This part holds the lift gearbox of a robot to the side of its moving carriage, so that the pinion meshes with a rack on the column.

- Datum: the pinion's axis. x runs toward the rack, y up.
- Rack pitch line at x = 30, to be held for the backlash. The rack's outer face lies 5 mm inside the carriage's side edge.
- The side edge is 20 mm thick, centred on x = −71, from y = −190 to 110. It can be drilled and tapped.
- Gearbox: 80 mm pilot, four M8 threads on a 100 mm circle at 45°. The pinion's 30 mm wide teeth begin 24 mm from its face, and the rack is 30 mm wide.
- Limit switches face the part at x = 72, with 8 mm range. They must stay covered for 120 mm after tripping.
- Tooth force: 5.5 kN, up or down.
- 150 a year, one per robot.

The thickness follows from the pinion. With 20 mm between gearbox and carriage edge, the teeth begin 4 mm inside that edge and cover the rack within 1 mm. The rack then passes 5 mm from the plate, so the M8 heads are sunk 9 mm deep on that side.

The tooth force acts 101 mm from the screw line, a moment of 5.5 × 0.101 = 0.56 kN·m. Four M10 screws at y = ±76 and ±96 hold about 4 kN each by friction, or 1.4 kN·m at their mean distance of 86 mm. The same friction also carries the tooth force itself, 1.4 kN a screw, and the 2.0 kN with which the 20° teeth push the pinion off the rack, 0.5 kN a screw. With 1.8 kN from the moment, an outer screw carries √(1.4² + 2.3²) = 2.7 kN, so the joint holds. Two 8 mm dowels at ±45 bring the plate back to the same mesh after service.

The plate is 216 mm high at the carriage and tapers to 150 mm at the rear. That rear edge, at x = 68, passes the switches at 4 mm and is long enough to keep them covered. The outline is laser-cut from S235. Pilot bore and dowel holes are machined from one zero, since they set the backlash. One M5 thread takes an earth wire.

CAD program (CadQuery, mm):

```python
"""Drive plate."""

import cadquery as cq

CLEAR = {8: 9, 10: 11}
COUNTERBORE = {8: (15, 9)}


def both(a, middle=0):
    return (middle - a, middle + a)


GEARBOXES = {
    "lift": dict(pilot=80, circle=100, bolt=8),
}
COLUMN = 250
COLUMN_X = -30
FRONT_X = COLUMN_X - COLUMN / 2
PAD_T = 10
BLOCK_H = 48
RAIL_X = FRONT_X - PAD_T
CARRIAGE_T = 20
CARRIAGE_SEAT = 1
CARRIAGE_BACK = RAIL_X - BLOCK_H + CARRIAGE_SEAT
CARRIAGE_X = CARRIAGE_BACK - CARRIAGE_T
LIFT_MODULE = 3
LIFT_TEETH = 20
RACK_X = -121
DRIVE_X = RACK_X - LIFT_MODULE * LIFT_TEETH / 2
DRIVE_T, DRIVE_H, DRIVE_REAR, DRIVE_REAR_H = 20, 216, 68, 150  # its rear edge is the limit switches' flag
DRIVE_BOLTS, DRIVE_DOWELS, DRIVE_EARTH = (*both(76), *both(96)), both(45), (-20, -80)
DRIVE_EDGE = CARRIAGE_X + CARRIAGE_T / 2 - DRIVE_X  # the line of its screws


def make_drive_plate():
    """About the lift pinion; z runs from the gearbox's side toward the column."""
    gearbox = GEARBOXES["lift"]
    bolt = gearbox["bolt"]
    front = DRIVE_EDGE - CARRIAGE_T / 2
    side = [(front, DRIVE_H / 2), (front + 40, DRIVE_H / 2), (DRIVE_REAR, DRIVE_REAR_H / 2)]
    return (
        cq.Workplane("XY")
        .polyline(side + [(x, -y) for x, y in side[::-1]])
        .close()
        .extrude(DRIVE_T)
        .edges("|Z")
        .fillet(4)
        .faces(">Z")
        .workplane(origin=(0, 0, DRIVE_T))
        .hole(gearbox["pilot"])
        .polarArray(gearbox["circle"] / 2, 45, 360, 4)
        .cboreHole(CLEAR[bolt], *COUNTERBORE[bolt])
        .pushPoints([(DRIVE_EDGE, y) for y in DRIVE_BOLTS])
        .hole(CLEAR[10])
        .pushPoints([(DRIVE_EDGE, y) for y in DRIVE_DOWELS])
        .hole(8)
        .pushPoints([DRIVE_EARTH])
        .hole(5)
    )


result = make_drive_plate()
```
